On one side of a blimp drone's equipment box sit four power sockets. Pulling two of them apart is the emergency stop. The box's wall is only 1.5 mm thick and must not take that force. Datum: the floor's underside at mid-length; y along the wall, z up, in mm.

- Two hexagon posts, 7 across flats, stand at y ±43, their centres 5.5 in from the panel's outer face, flats parallel to the wall. They run from the floor (z 3) to the deck (z 83).
- Stop sockets: 30 high, 16 wide, at y ±10, z 60.
- Cable sockets: 22 high, 11 wide, at y ±29, z 49.
- Both kinds of socket have their two lower corners cut off, 3 mm each way.
- Brackets outside the wall take the cables' pull, by 2.9 mm screws at y ±29, z 11 and 21.
- Load: 100 N outward, shared by the stop sockets.
- Room: 20 deep, y ±55.
- 12 a year.

The pull has to reach the two posts, so the panel is a small beam between them. At 12 a year I print it in ASA, flat on its outer face, with everything else rising from that face.

The plate is 4 mm thick. Ribs along its top and bottom, and collars round the sockets, are 11 mm deep and give it stiffness. Two loads of 50 N, 33 mm from the posts, make 1,650 N mm. Across a stop socket the ribs and collars alone offer about 216 mm³, so the stress is about 8 MPa.

Sleeves at both ends fit round the hexagon posts with 0.15 mm to spare. They also keep the posts from turning when their screws are tightened. Under each cable socket a 10 mm wide leg runs down to the floor and takes the bracket's screws, so the cable's pull ends in the panel too.

CAD program (CadQuery, mm):

```python
"""Arming panel, as it stands in the box: y and z as in the brief, x from the middle of the box's width. The outer face lies at x = -102.35."""

import math
import cadquery as cq

GLUE = 0.15
SADDLE = (10, 5)
PILOT = 2.3
XT90 = (22, 11)  # wide, thick
QS8 = (30, 16)
TUB_W = 208
TUB_H = 83
TUB_WALL = 1.5
TUB_FLOOR = 3
TUB_INSIDE = TUB_W / 2 - TUB_WALL - GLUE
POST_FLATS = 7
POST_AT = 43
POST_SLEEVE = 11
POSTS = [(side * (TUB_INSIDE - POST_SLEEVE / 2), y) for y in (-POST_AT, POST_AT) for side in (-1, 1)]
PANEL, PANEL_FROM, PANEL_RIB, PANEL_COLLAR = 4, 30, 2, 3.5  # the sockets sit in the panel between the posts, and pass freely through the wall
LOOM_Z, POWER_Z, SOCKET_ROWS = 49, 60, {1: (9, 27), -1: (29, 10)}  # y of the cable sockets (XT90) and of the stop sockets (QS8): this panel is side -1; side 1 is the opposite wall, not built here
LOOM_SCREWS = (11, 21)


def plug_outline(play=0, kind=XT90):
    """A connector's housing, keyed by two cut corners."""
    wide, thick = kind
    return cq.Sketch().rect(wide + 2 * play, thick + 2 * play).vertices(">X").chamfer(3)


def socket_holes(side, play):
    """The sockets of one side: x along the wall from its middle, y up."""
    return [
        plug_outline(play, kind).moved(cq.Location((way * y, z, 0), (0, 0, 1), 90 * side))
        for kind, y, z in zip((XT90, QS8), SOCKET_ROWS[side], (LOOM_Z, POWER_Z))
        for way in (-1, 1)
    ]


def loom_screws(side):
    return [(way * SOCKET_ROWS[side][0], z) for way in (-1, 1) for z in LOOM_SCREWS]


side = -1

face, top = cq.Workplane("YZ", origin=(side * TUB_INSIDE, 0, 0)), TUB_H - 0.2
panel = face.center(0, (PANEL_FROM + top) / 2).rect(2 * POST_AT, top - PANEL_FROM).extrude(PANEL)
ribs = (
    face.pushPoints([(0, PANEL_FROM + PANEL_RIB / 2), (0, top - PANEL_RIB / 2)])
    .rect(2 * POST_AT, PANEL_RIB)
    .extrude(POST_SLEEVE)
)
sleeves = (
    face.pushPoints([(y, (TUB_FLOOR + top) / 2) for y in (-POST_AT, POST_AT)])
    .rect(POST_SLEEVE, top - TUB_FLOOR)
    .extrude(POST_SLEEVE)
)
saddles = (
    face.pushPoints([(way * SOCKET_ROWS[side][0], (TUB_FLOOR + LOOM_Z) / 2) for way in (-1, 1)])
    .rect(SADDLE[0], LOOM_Z - TUB_FLOOR)
    .extrude(POST_SLEEVE)
)
panel = panel.union(ribs).union(sleeves).union(saddles)
for collar in socket_holes(side, PANEL_COLLAR):
    panel = panel.union(face.placeSketch(collar).extrude(POST_SLEEVE))
panel = panel.cut(face.pushPoints(loom_screws(side)).circle(PILOT / 2).extrude(POST_SLEEVE))
for hole in socket_holes(side, GLUE):
    panel = panel.cut(face.placeSketch(hole).extrude(POST_SLEEVE))

post = (
    cq.Workplane("XY")
    .polygon(6, (POST_FLATS + 2 * GLUE) / math.cos(math.pi / 6))
    .extrude(TUB_H)
    .rotate((0, 0, 0), (0, 0, 1), 30)
)
for x, y in POSTS:
    if x * side > 0:
        panel = panel.cut(post.translate((x, y, 0)))

result = panel
```
